- A robot arm is bolted to this part, which closes the top of a welded column.
- Below: a tube of 6061 aluminium, 120 mm outside and 112 inside, on the same axis.
- Above: the arm's foot, 10 mm thick, reaching 76 mm from the axis. Four M8 × 25 screws on a 132 mm circle, at 45° to the robot's length. The foot has a 60 mm bore for the arm's leads.
- A trim collar, 186 mm across, hangs on the rim by a lip that reaches 2 mm inward, and is glued there. It must not touch the arm's foot.
- Load: 174 N m of tilt at the joint, from any side.
- Outdoors, in salt air; the arm may come off for service.
- One to a rover, ten a year.

The load reaches the part through four screws. With the tilt along a diagonal, one screw takes 174,000/(2 × 66) = 1.3 kN.

The screws are 25 mm long and the foot takes 10, so a plate of 15 mm uses all the rest as thread, nearly twice the screw's diameter. That suits aluminium that is unscrewed now and then. The threads go right through, which makes them easy to tap and clean. They lie just outside the tube, so the plate hardly bends.

The outside is 172 mm. This leaves the collar a wall of about 7 mm, and keeps its lip 8 mm clear of the arm's foot. The 60 mm hole continues the foot's bore for the leads.

It is 6061-T6 because it is welded to a tube of the same alloy. The laser cuts both circles. The plate is then welded to the tube, and only after that does a jig guide the drill and tap: the holes begin 2 mm from the tube, so a weld bead 4 mm wide would run into finished threads. The drill takes a little off the bead there, which it can spare, as the tilt loads it with only 174,000/(π × 60²) = 15 N a millimetre.

The part in FreeCAD (millimetres):

```python
"""Pedestal top."""

import math
import FreeCAD as App
import Part
from FreeCAD import Vector

Z = Vector(0, 0, 1)


def polar(r, degrees):
    return r * math.cos(math.radians(degrees)), r * math.sin(math.radians(degrees))


def bolt_circle(count, pcd, z, start=0):
    return [Vector(*polar(pcd / 2, start + k * 360 / count), z) for k in range(count)]


def tap(shape, places, m, depth):
    """Threads at the major diameter."""
    return shape.cut([Part.makeCylinder(m / 2, depth, at, -Z) for at in places])


CUP = 60  # the bore for the leads
FOOT_PCD = 132
PEDESTAL_D = 172
PEDESTAL_TOP_T = 15

p = Part.makeCylinder(PEDESTAL_D / 2, PEDESTAL_TOP_T)
p = p.cut(Part.makeCylinder(CUP / 2, PEDESTAL_TOP_T))
p = tap(p, bolt_circle(4, FOOT_PCD, PEDESTAL_TOP_T, 45), 8, PEDESTAL_TOP_T)

result = p
Part.show(result)
```
